A toy knight robot shuffles forward because the rear wheel in each foot rolls one way only. Design that wheel, without its tyre, as one piece for both feet. It is pressed on a 2 mm steel axle, between bearing ribs 20.6 mm apart. The soft tyre is 9 mm wide and 15 mm outside, its bore is 10.1 mm, and it must run midway between the ribs. A steel pawl, 0.8 mm thick with a tongue 2.5 mm wide and 7 mm long, hangs from a pivot 6.5 mm behind the axle and 8 mm above it, near the rib on the toy's left in both feet. The foot pushes with up to 4.8 N at the tread, and may roll back 3 mm at most before it holds. Floors are dusty. The yearly need is 120,000.

Acetal suits a wheel with fine teeth under a steel pawl, and it grips a knurled axle. The bore is 1.96 mm, a press fit.

The wheel is 20 mm long, with the tyre's seat in the middle, so both feet stand alike with the same part. The seat is 10.6 mm across, so the 10.1 mm tyre is stretched and holds itself. A 13.2 mm flange stops the tyre on the ratchet's side and keeps it from the pawl.

The rollback limit sets the teeth. Stretched on its seat, the tyre grows to about 15.4 mm outside, so sixteen would give π × 15.4 / 16 = 3.02 mm at the tread, just over the 3 mm allowed. The ratchet has eighteen: π × 15.4 / 18 = 2.7 mm. It is 11 mm across and 3.5 mm wide, wider than the tongue, with teeth 1 mm deep. The push becomes 4.8 × 7.7 / 5.5 = 6.7 N on a tooth. The tongue slopes down to the ratchet, so only its upper edge bears, close to the tooth's tip: about 0.1 mm below it, where teeth 0.9 mm deep would leave only 0.04 mm. The tip is 0.29 mm thick, and 6.7 / (0.29 × 2.5) is about 9 MPa in shear, which acetal bears easily.

A ring-shaped hollow between hub and seat keeps the walls round it near 1.4 mm, so the seat does not sink out of round. The ratchet beyond it stays solid, 3.5 mm thick, and its end face may sink a little.

CAD program (CadQuery, mm):

```python
"""Ratchet wheel. The rear wheel: a seat for the tyre in its middle, so that both feet stand alike, and the ratchet.

Z runs along the axle toward the toy's left, from the wheel's right end. Seen from +Z, the wheel rolls forward anticlockwise.
"""

import math
import cadquery as cq

RIB = 1.4
PIN_D = 2
PRESS = 0.04
LAND = 2.8
WHEEL_W = 20
RATCHET_D = 11
RATCHET_TEETH = 18  # 2.7 mm apart at the stretched tyre's tread
TYRE_BORE, TYRE_W = 10.6, 9
TYRE_Z, RATCHET_Z, RATCHET_W = (WHEEL_W - TYRE_W) / 2, (WHEEL_W + TYRE_W) / 2 + RIB, 3.5


def tan(degrees):
    return math.tan(math.radians(degrees))


def polar(r, degrees):
    return r * math.cos(math.radians(degrees)), r * math.sin(math.radians(degrees))


def turned(profile):
    """A profile (radius, height) revolved about Z."""
    return cq.Workplane("XZ").polyline(profile).close().revolve(360, (0, 0, 0), (0, 1, 0))


def waisted(d, middle, reach=12):
    """A long bore from two pins that meet at middle: straight there, and drafted beyond."""
    half = [(0, reach), (d / 2 + (reach - LAND) * tan(0.6), reach), (d / 2, LAND)]
    return turned([(r, middle + h) for r, h in half] + [(r, middle - h) for r, h in reversed(half)])


r, step, seat, flange = RATCHET_D / 2, 360 / RATCHET_TEETH, TYRE_BORE / 2, TYRE_Z + TYRE_W
wheel = turned([
    (0, 0), (2.1, 0), (2.17, TYRE_Z), (seat - 0.07, TYRE_Z), (seat, flange - LAND),
    (seat, flange), (6.6, flange), (6.6, RATCHET_Z), (2.15, RATCHET_Z), (2.1, WHEEL_W), (0, WHEEL_W),
])
ratchet = (
    cq.Workplane("XY", origin=(0, 0, RATCHET_Z))
    .polyline([
        polar(radius, k * step + lead) for k in range(RATCHET_TEETH) for radius, lead in ((r - 1, 0), (r, 0), (r, 3))
    ])
    .close()
    .extrude(RATCHET_W)
)

result = (
    wheel.union(ratchet)
    .cut(turned([(2.3, TYRE_Z - 1), (seat - 1.3, TYRE_Z - 1), (seat - 1.5, RATCHET_Z), (2.5, RATCHET_Z)]))
    .cut(waisted(PIN_D - PRESS, WHEEL_W / 2))
)
```
